Please design the fixed ring around a turbopump's spinning drum. Gas enters at its top and must be dragged down along the drum to the bottom.

Z is from the drum's lower edge, in mm. The drum is Ø86, Z0 to 38, at 60,000 rpm, clockwise from above. Its radius grows 0.12 by speed and 0.07 by heat, and its bearings let it shift 0.12.

The ring is centred in a Ø96 cup, floor at Z−2, rim at Z16. On the rim lies a 96 × 3 O-ring, to be squeezed to 2.4. It pushes the ring up with 1.7 kN. The housing around it is Ø105 inside.

On top, at Z41.5, rests a thin Ø102.4 disc, free inside Ø98.4. A spacer lip, Ø102.86 inside, centres on the ring and reaches down to Z40.

Clean vacuum surfaces; 1,000 a year.

The gap to the drum decides this part. Growth, heat and shift use 0.31 mm, and the play in the cup another 0.04 mm. A bore of Ø86.8 gives 0.4 mm and leaves 0.05 mm at worst.

It is turned from 6061-T6, so that bore and locating diameter are cut together. Then twelve right-handed channels are chased, 4 mm wide and 2.5 mm deep with a 72 mm lead. They run out at both ends, so the tool never stops in metal. Behind them 2.06 mm of wall remains in the cup.

A shoulder at Z18.4 sits on the O-ring and sets its squeeze at 20%. The top is a Ø102.8 step, 2 mm high, which centres the spacer. The 1.7 kN spreads over about 630 mm² under the disc, only 2.7 MPa. Above Z37 the bore opens to Ø98.4 and lets gas reach all channels.

The model, in CadQuery:

```python
"""Drag stator. Its right-handed channels lead the gas down outside the drum."""

import cadquery as cq

EDGE = 0.5
JOINT_Z = 90
DRUM_Z = 82
STACK_Z = 123.5
BORE_R, CUP_R, SPIGOT_H = 52.5, 48, 8
FIT = 0.04  # radial play of spigots
STACK_GAP = 2.4
SPACER_R = 49.2
STEP_R = 51.4
NEST = 2
DRUM_R = 43
DRAG_R = DRUM_R + 0.4
DRAG_H = 37
CHANNELS = 12
LEAD = 72
CHANNEL_W = 4
DEEP = 2.5
DRAG_SEAT_UP, DRAG_TOP = JOINT_Z + SPIGOT_H + STACK_GAP - DRUM_Z, STACK_Z - DRUM_Z
DRAG_OUT = [(CUP_R - FIT - EDGE, 0), (CUP_R - FIT, EDGE), (CUP_R - FIT, DRAG_SEAT_UP), (BORE_R - 0.2, DRAG_SEAT_UP), (BORE_R - 0.2, DRAG_TOP - NEST),
            (STEP_R, DRAG_TOP - NEST), (STEP_R, DRAG_TOP)]
DRAG_IN = [(DRAG_R, 0), (DRAG_R, DRAG_H), (SPACER_R, DRAG_H), (SPACER_R, DRAG_TOP)]


def channel(r, wide, height):
    """One helical channel, from radius r outward; it runs out at both ends."""
    helix = cq.Wire.makeHelix(LEAD, height + CHANNEL_W + 2, r, center=cq.Vector(0, 0, -CHANNEL_W - 1))
    return (
        cq.Workplane("XZ")
        .moveTo(r, -CHANNEL_W - 1)
        .rect(wide, CHANNEL_W, centered=False)
        .sweep(cq.Workplane(obj=helix), isFrenet=True)
    )


groove = channel(DRAG_R - 1, DEEP + 1, DRAG_H)
stator = cq.Workplane("XZ").polyline(DRAG_OUT + DRAG_IN[::-1]).close().revolve(360, (0, 0, 0), (0, 1, 0))
for i in range(CHANNELS):
    stator = stator.cut(groove.rotate((0, 0, 0), (0, 0, 1), i * 360 / CHANNELS))

result = stator
```
